A body-worn camera looks out through a 4 mm plastic plate on the wearer's chest, and its lens needs a guard against walls and tools. Use the plate's front face and the lens axis as datum. The plate has an 18 mm hole. The lens barrel is 14 mm across and ends level with the front face, and its glass, 11 mm across, bulges 1.3 mm further. The lens may see up to 120 degrees across, and the guard must not show in the picture. Microphone openings begin 22 mm from the axis and stay free. The guard is bonded to the plate and must centre itself there. It gets dust, knocks and wiping with a cloth. Twenty a year are wanted.

Everything here is round and the number is small, so the guard is turned from aluminium 6061-T6 bar and anodised, which withstands knocks and wiping.

A 17.7 mm spigot, 3.5 mm long, drops into the 18 mm hole. It centres the ring and ends 0.5 mm short of the plate's back. The 29 mm flange gives a broad bonding face and stays well inside the microphone openings.

The ring stands 3.5 mm proud of the plate, 2.2 mm beyond the glass, so a flat wall meets metal first. The 14.4 mm bore leaves 0.2 mm round the barrel.

From 0.8 mm above the plate the bore opens to 24 mm at the lip. Seen from the lens axis at the plate's face, a 19.4 mm lip would do: it would lie 70 degrees off, against the 60 that the picture needs. But a wide lens takes in its outermost rays near the rim of its glass, and from there, 5.5 mm off the axis, such a lip would lie only 50 degrees off and could show at the picture's edge. A ray that leaves the glass's rim at 60 degrees is 6.9 mm from the axis where the bore begins to open, inside its 7.2 mm, and 11.6 mm at the lip, inside its 12 mm. A test shot must confirm that the ring stays out of the picture. At the lip, 1.5 mm of flat metal remains to meet a wall. A 1 mm chamfer takes off the outer edge.

CAD program (build123d, mm):

```python
"""Lens ring."""

from build123d import *

PLATE_T = 4
LENS_RING = (29, 3.5)
LENS_D = 14


def lens_ring_profile():
    bore, spigot, outer = LENS_D / 2 + 0.2, LENS_D / 2 + 1.85, LENS_RING[0] / 2
    return [(bore, 0.5 - PLATE_T), (spigot - 0.3, 0.5 - PLATE_T), (spigot, 0.8 - PLATE_T), (spigot, 0), (outer, 0), (outer, LENS_RING[1] - 1), (outer - 1, LENS_RING[1]), (bore + 4.8, LENS_RING[1]), (bore, 0.8)]  # opens clear of a ray at 60 degrees from the glass's rim


profile = lens_ring_profile()

with BuildPart() as piece:
    with BuildSketch(Plane.XZ):
        Polygon(*profile, align=None)
    revolve(axis=Axis.Z)

result = piece.part
```
